Background: a robotic mower of 20 kg climbs wet slopes on two driven wheels. This part gives them their grip.

Requirements, measured from the wheel's inner edge along its axis:
- The wheel is moulded in glass-filled PP. Its drum measures 194 mm across at 0 and 191.2 at 64, where a flat disc closes it.
- Rolling radius 105 mm; the body leaves room up to 123.
- Peak torque 10 N m; load up to 200 N. The tyre must never creep on the drum.
- A round cap lies on the disc. Its rim is 184 mm across and 1.8 high, and above that the cap is 182 across. This part has to hold the cap by that rim, and let it be prised off for service.
- Steady rolling on paving as well as on grass, in sun and rain.
- 30,000 a year.

Creep and cost point the same way: a thermoplastic elastomer moulded straight onto the finished wheel bonds to its PP and needs no fitting. The bond has an easy task, as 10 N m at 96 mm radius is 104 N, spread over the whole drum.

For grip there are two rows of 15 lugs, which stand about 4.4 mm above the carcass at the middle. The rows are staggered and overlap by 10 mm, so a lug meets the ground every 22 mm and the wheel rolls evenly on paving. The lugs narrow from the middle toward both sides, which lets the mould part round the middle of the tread.

The tyre is 70 mm wide, 6 more than the drum. That overhang forms a soft lip over the disc, with a groove for the cap's rim. The lip's inner radius is 91.2 mm against the rim's 92, so the cap snaps in under 0.8 mm of rubber and can be prised out again.

CAD program (CadQuery, mm):

```python
"""Tyre."""

import cadquery as cq

WHEEL_R, TYRE_IN, TYRE_OUT = 105, 232, 302
LUGS = 15
CAP_R = 91
CAP_BEAD = 1
CAP_BEAD_H = 1.8


def turned(profile):
    """A profile (radius, z) turned about z."""
    return cq.Workplane("XZ").polyline(profile).close().revolve(360, (0, 0, 0), (0, 1, 0))


DISC = (61, 64)  # the wheel's disc, from the tyre's inner face


def wheel_drum():
    return turned([(0, 0), (97, 0), (95.6, DISC[1]), (0, DISC[1])])


width = TYRE_OUT - TYRE_IN
middle = width / 2
part = turned([
    (90, 0),
    (99.4, 0),
    (100.6, middle),
    (99.4, width),
    (CAP_R + 1.4, width),
    (CAP_R + 0.2, DISC[1] + 3),
    (CAP_R + 0.2, DISC[1] + CAP_BEAD_H),
    (CAP_R + CAP_BEAD + 0.3, DISC[1] + CAP_BEAD_H),
    (CAP_R + CAP_BEAD + 0.3, DISC[1] - 1),
    (90, DISC[1] - 1),
])  # its lip holds the cap
part = part.faces(">Z").edges(cq.selectors.RadiusNthSelector(-1)).fillet(5)

tread = turned([
    (98, 0.5),
    (WHEEL_R - 2, 0.5),
    (WHEEL_R - 0.6, 3),
    (WHEEL_R, middle),
    (WHEEL_R - 0.6, width - 14),
    (99, width - 4.5),
    (98, width - 4.5),
])
for row, (z0, z1) in enumerate(((middle + 5, -1), (middle - 5, width))):  # two staggered rows of lugs
    ends = [
        cq.Wire.makePolygon(
            [cq.Vector(97, -w - 2, z), cq.Vector(107, -w + 1.5, z), cq.Vector(107, w - 1.5, z), cq.Vector(97, w + 2, z)],
            close=True,
        )
        for w, z in ((6, z0), (5.2, z1))
    ]
    one = cq.Workplane(obj=cq.Solid.makeLoft(ends, True)).intersect(tread)
    for k in range(LUGS):
        part = part.union(one.rotate((0, 0, 0), (0, 0, 1), 90 + 360 * (k + row / 2) / LUGS))

result = part.cut(wheel_drum())
```
